The top shelf of a bookcase is bolted at its left end to a side frame. This part is the short rung that joins the frame's two posts there and takes the shelf's front bolt.

Heights are from the floor, depths from the wall.
- Posts: 38 mm thick, glued to the rung for good. At the rung's middle, height 1,485 mm, their faces are at depths 56.2 and 169.9 mm. Going up, the rear face leans 1.0 degree away from the wall and the front one 7.9 degrees toward it. These faces are the floors of shallow seats, 4 to 6 mm deep with R10 corners, which take the rung's ends with 0.1 mm for glue above and below. Beyond the seats the posts' own wood carries the flares on.
- The rear post has a bolt hole from its inner face, 8.5 mm wide and 16 mm deep, at height 1,477.5 and depth 28 mm. Keep about 7 mm of wood to it.
- The shelf's end bears flat on the inner face from height 1,465 to 1,505 mm.
- Its M6 bolt enters 13.4 mm at height 1,477.5 and depth 136 mm, and must come out and go back many times.
- Load: 95 N down at the bolt. Hands touch the edges.
- 3,000 a year, dry rooms.

The shelf wants 40 mm of flat and hands want round edges. With R10 edges that makes the rung 60 mm high. It is 38 mm oak, flush with the posts, with the grain from post to post.

The ends flare at R25 into the posts. A full flare would end in a feather edge that chips in routing, so it stops bluntly about 10 mm beyond the rung's edge.

Two 8 mm dowels at each end carry the load, in holes 21 mm deep. At the front they are central and 30 mm apart. At the rear a central pair would end only about 4 mm from the post's bolt hole, so I spread them to 36 mm and move them 6 mm toward the outer face.

For repeated use the bolt needs a steel thread: an 8.5 mm pilot, 26 mm deep, takes a 25 mm screw-in insert and leaves 12 mm of oak outside. It lies 35 mm from the front joint, about 10 mm past the dowel holes.

CAD program (CadQuery, mm):

```python
"""Rung 1 left.

X is 0 at the wall and negative toward the room, so a depth of 136 mm is X = -136.
Y points up from the rung's middle, 1,485 mm above the floor.
Z runs through the thickness from its middle; the inner face is at Z = +19.
The functions and sketches count Y from the floor; the last line moves the rung down to its own middle.
"""

import cadquery as cq

DEPTH = 406
HEIGHT = 1700
SHELF_PITCH, TOP_SHELF = 325, 1505
LEVELS = {n: TOP_SHELF - (n - 1) * SHELF_PITCH for n in range(1, 6)}  # shelf tops; shelf 1 is the highest
LEFT = 1
FRAME_T, TOP_DEPTH = 38, 200
POST_FOOT, POST_TOP = 30, 60  # the posts widen upward
RUNG_H, EDGE_R, WINDOW_R = 60, 10, 25
FLARE_H, TIP_R, GLUE_LINE = 12, 10, 0.1  # a flare ends square in a shallow seat of the post, not in a feather edge
DOWEL_D = 8
DOWEL_L = 40
DOWEL_PITCH = 30
REAR_PITCH, REAR_SHIFT = 36, 6  # behind a rung the dowels straddle an insert, and lie toward the outer face
DOWEL_DEPTH = DOWEL_L / 2 + 1
PANEL_T = 15
CLEAT_H = 25
FRONT_BOLT = 35  # from the front joint, beyond the dowels' ends
INSERT_L = 25
INSERT_PILOT = 8.5
INSERT_DEPTH = INSERT_L + 1
PAD_H = 5
BOLT_DROP = PANEL_T + CLEAT_H / 2
RUNG_DROP = RUNG_H / 2 - EDGE_R
BARS = {0: HEIGHT - RUNG_H / 2} | {n: z - RUNG_DROP for n, z in LEVELS.items()}  # middles of top rail and rungs


def rise(z):
    return (z - PAD_H) / (HEIGHT - PAD_H)


def front(z):
    return -DEPTH + (DEPTH - TOP_DEPTH) * rise(z)


def post(z):
    return POST_FOOT + (POST_TOP - POST_FOOT) * rise(z)


def rear_joint(z):
    """The rear post's joint face at height z; its normal points to the rungs."""
    return cq.Plane(origin=(-post(z), z, 0), xDir=(0, 0, 1), normal=(PAD_H - HEIGHT, POST_FOOT - POST_TOP, 0))


def front_joint(z):
    """The front post's joint face at height z; its normal points to the rungs."""
    run = DEPTH - TOP_DEPTH + POST_TOP - POST_FOOT
    return cq.Plane(origin=(front(z) + post(z), z, 0), xDir=(0, 0, 1), normal=(HEIGHT - PAD_H, -run, 0))


def dowel_holes(joint, shift, pitch):
    return (
        cq.Workplane(joint)
        .pushPoints([(shift, -pitch / 2), (shift, pitch / 2)])
        .circle(DOWEL_D / 2)
        .extrude(DOWEL_DEPTH)
    )


def between_posts(low, top, radius):
    """The room between the posts from one height to another, with round corners."""
    corners = [
        (front(low) + post(low), low),
        (-post(low), low),
        (-post(top), top),
        (front(top) + post(top), top),
    ]
    opening = cq.Sketch().polygon(corners + corners[:1]).vertices().fillet(radius)
    return cq.Workplane("XY").placeSketch(opening).extrude(FRAME_T, both=True)


n = 1
side = LEFT
middle, above, below = BARS[n], BARS[n - 1], BARS[n + 1]

# The frame around the rung, with the windows above and below it
frame = (
    cq.Workplane("XY")
    .polyline([(front(below), below), (0, below), (0, above), (front(above), above)])
    .close()
    .extrude(FRAME_T / 2, both=True)
    .cut(between_posts(middle + RUNG_H / 2, above - RUNG_H / 2, WINDOW_R))
    .cut(between_posts(below + RUNG_H / 2, middle - RUNG_H / 2, WINDOW_R))
)
window_edges = [e for f in frame.faces("|Z").vals() for w in f.innerWires() for e in w.Edges()]
frame = frame.newObject(window_edges).fillet(EDGE_R)

# The rung's share of the frame, with its dowel holes
reach = RUNG_H / 2 + FLARE_H - GLUE_LINE
rung = (
    frame.intersect(between_posts(middle - reach, middle + reach, TIP_R))
    .cut(dowel_holes(rear_joint(middle), -side * REAR_SHIFT, REAR_PITCH))
    .cut(dowel_holes(front_joint(middle), 0, DOWEL_PITCH))
)

# The insert for the shelf's front bolt
bolt_z = LEVELS[n] - BOLT_DROP
bolt_y = round(front(bolt_z) + post(bolt_z) + FRONT_BOLT)
insert = (
    cq.Workplane("XY", origin=(bolt_y, bolt_z, side * FRAME_T / 2))
    .circle(INSERT_PILOT / 2)
    .extrude(-side * INSERT_DEPTH)
)

result = rung.cut(insert).translate((0, -middle, 0))
```
